In a small toy drone, a 7.2 g pouch cell slides blind into its bay from the tail until a door closes behind it, and this part fills the space at the far end so that the cell neither rattles nor shifts when a bump throws it forward with 1.5 N. The nominal gap between the cell's front face and the bay's front wall is 2.1 mm, and cells vary by 0.5 mm in length either way; measured up from the bay floor, the cell's face is flat from 1.2 to 6.3 mm and 17.6 mm wide, and the wall is flat from 0.9 to 6.0 mm and at least 16 mm wide. It must not cut or dent the pouch, and 100,000 are needed a year.

A soft block that is thicker than the gap does the whole job. EVA foam, 3 mm thick, is squeezed by 0.9 mm in the 2.1 mm gap, or 30%. With a cell 0.5 mm short it is still squeezed by 0.4 mm, and with one 0.5 mm long by 1.4 mm, so the door closes on every cell and none is loose.

The outline is 12 x 4.6 mm, which stays on the flat of the pouch and spreads the push over about 54 mm². To hold 1.5 N without further movement, the foam must give 1.5 / 54 = 0.028 MPa even with the shortest cell, which squeezes it by only 0.4 / 3 = 13%. That sets the lowest firmness to order, to be confirmed on samples.

The foam is self-adhesive and goes on the cell before it slides in, since nobody can reach the far wall afterwards. A flat shape with 1 mm corners is cut from strip with a steel-rule die, which costs little and wastes little.

CAD program (CadQuery, mm):

```python
"""Cell pad, drawn flat: z = 0 is the face that sticks to the cell, y points up in the bay, and the origin lies 3.75 mm above the bay floor."""

import cadquery as cq

PAD_SIZE, PAD_THICK, PAD_CORNER = (12, 4.6), 3, 1  # on the cell's nose; squeezed by 30% at the bay's front wall, it presses the cell to the door

pad = (
    cq.Workplane("XY")
    .rect(*PAD_SIZE)
    .extrude(PAD_THICK)
    .edges("|Z")
    .fillet(PAD_CORNER)
)

result = pad
```
